Each leg of a walking toy hangs on one of these. It sits on the end of the crankshaft and must move the leg 2 mm each way from the shaft's axis.

The shaft ends in a 1.6 mm square, which measures 2.2 mm across its corners. Two flat steel cheeks sit on the same square and keep the leg from sliding off; they leave 0.8 mm between them for your part. The leg is a 0.4 mm steel bar, and we will cut its opening to suit you.

The shaft turns at 67 to 81 rpm with up to 11 N·mm. At worst one leg carries the whole toy, 1 N. There is a drop of oil at assembly and none after. We use 100,000 a year, two per toy.

A bent crank or a separate pin would need a joint on a shaft only 1.6 mm across. An eccentric disc does the same work as one flat blank: the leg's opening turns on its rim, and the square hole lies 2 mm off its centre.

The diameter follows from that offset. The square, 1.65 mm with rounded corners, reaches 2.9 mm from the disc's centre, so a disc of 7.6 mm leaves 0.9 mm of metal at the thinnest place. A larger disc would only add friction. At 1 N and a friction of 0.2, this rim costs 0.2 × 1 × 3.8 = 0.8 N·mm out of 11.

It is brass C260, because brass runs well on a steel bar with little oil. The 0.8 mm sheet fills the space between the cheeks and is twice as thick as the bar, which therefore stays free. Piercing and blanking finish it, which suits 100,000 a year.

The hole's corners are rounded only 0.1 mm. It measures 2.25 mm across them, and the shaft 2.2 mm. Rounded 0.2 mm, it would measure 2.17 mm and not go on the shaft. The cheeks go on the same square, so I ask their designer for corners of 0.1 mm too.

CAD program (CadQuery, mm):

```python
"""Crank. An eccentric that turns in the leg's eye."""

import cadquery as cq

HEAVY = 0.8  # thickness of the sheet
PIVOT_PLAY = 0.05  # the hole is so much wider than the shaft's square
SHAFT_SQUARE = 1.6
THROW = 2
CRANK_D = 7.6
CRANK_SQUARE = SHAFT_SQUARE + PIVOT_PLAY


def crank(d, throw):
    square = (
        cq.Workplane("XY")
        .rect(CRANK_SQUARE, CRANK_SQUARE)
        .extrude(HEAVY)
        .edges("|Z")
        .fillet(0.1)
    )  # clears the shaft, 2.2 across its corners
    return cq.Workplane("XY").center(throw, 0).circle(d / 2).extrude(HEAVY).cut(square)


result = crank(CRANK_D, THROW)
```
